In a rover's wrist a motor pinion walks round a fixed gear. Your plate is the inner wall of that gear case. Datum: the wrist's axis and the mounting face of the wrist head; x forward, y toward the fingers.

- Head: four M4 threads at (±15, ±15). A bearing, 28 mm outside, stands 2 mm out of it on the axis.
- Pinion: axis at (−35, 0), with a 10 × 19 × 5 ball bearing that your plate holds.
- Gear, 52 mm across: its teeth begin 5.5 mm above the face.
- Three M4 posts at (−63, 0) and (22, ±22.5) stand on the plate and carry the motor.
- The housing's 3 mm floor lies against the plate's underside, level with the head's face, and hangs from it at (−50, ±15).

The teeth press on each other with up to 0.9 kN. We make two a year.

There are 5.5 mm between the head and the turning teeth, and the pinion's bearing is 5 mm wide. A 5 mm plate could hold the whole bearing, and leaves 0.5 mm of air. But flush with the underside, the bearing's inner ring would turn against the housing's floor with no gap. So press the bearing in until it stands 0.2 mm out toward the teeth, which still clear it by 0.3 mm. The plate is laser-cut 6061-T6, with fits and threads finished in a jig.

Gears need their centres right. The head's bearing stands 2 mm proud, so I use it as the pilot: the plate has a 28 mm hole that drops over it. The pinion bearing's tight seat is 35 mm away in the same piece. That leaves 11.5 mm of metal between the two holes to take the teeth's 0.9 kN.

With so little air on one side and the head and floor on the other, no screw may stand out. The head's four M4 screws are countersunk from the gear's side, and the three posts' screws from below. Two M4 threads at (−50, ±15) take the housing's floor. The outline is a taut line, 6 mm round the outermost holes.

The part in OpenSCAD (millimetres):

```openscad
// Wrist plate.

$fn = 96;

NIP = 0.02;  // half of it is taken off the pinion bearing's seat, which puts that within N7
CLEAR_4 = 4.5;  // clearance hole of an M4 screw
PLATE = 5;  // the plate's thickness
BEARING_6800 = [10, 19, 5, 12.9];
BEARING_6902 = [15, 28, 7, 19.2];
HEAD_SCREWS = 30;
WRIST_MODULE = 1;
WRIST_TEETH = [20, 50];
WRIST_CENTRES = WRIST_MODULE * (WRIST_TEETH[0] + WRIST_TEETH[1]) / 2;
WRIST_POSTS = [[-63, 0], [22, -22.5], [22, 22.5]];
WRIST_MOTOR_SCREWS = 30;
eps = 0.01;

function corners(length, width, about = [0, 0]) =
    [for (i = [-1, 1], j = [-1, 1]) about + [i * length / 2, j * width / 2]];

HEAD_HOLES = corners(HEAD_SCREWS, HEAD_SCREWS);
WRIST_MOTOR_HOLES = corners(WRIST_MOTOR_SCREWS, WRIST_MOTOR_SCREWS, [-WRIST_CENTRES, 0]);
FLOOR_HOLES = [WRIST_MOTOR_HOLES[0], WRIST_MOTOR_HOLES[1]];

// Places on the level z that look up (1) or down (-1).
module on(z, points, way = 1) {
    for (p = points)
        translate([p[0], p[1], z])
            rotate([way > 0 ? 0 : 180, 0, 0])
                children();
}

// A plain hole, down into the work.
module drill(diameter, depth) {
    translate([0, 0, -depth - eps])
        cylinder(d = diameter, h = depth + 2 * eps);
}

// A hole for an ISO 10642 screw.
module countersink(size, clearance, depth) {
    drill(clearance, depth);
    // the head's cone is a 90 degree one, so it widens by eps over eps
    translate([0, 0, -0.62 * size])
        cylinder(r1 = size / 2, r2 = 1.12 * size + eps, h = 0.62 * size + eps);
}

// Of the two plates between which the wrist's gears run: x forward, y toward the finger tips.
module gear_case_outline() {
    hull()
        for (p = concat(WRIST_POSTS, FLOOR_HOLES))
            translate(p) circle(r = 6);
}

difference() {
    linear_extrude(PLATE) gear_case_outline();
    on(PLATE, [[0, 0]]) drill(BEARING_6902[1], PLATE);
    on(PLATE, [[-WRIST_CENTRES, 0]]) drill(BEARING_6800[1] - NIP / 2, PLATE);
    on(PLATE, HEAD_HOLES) countersink(4, CLEAR_4, PLATE);
    on(0, WRIST_POSTS, -1) countersink(4, CLEAR_4, PLATE);
    on(PLATE, FLOOR_HOLES) drill(4, PLATE);
}
```
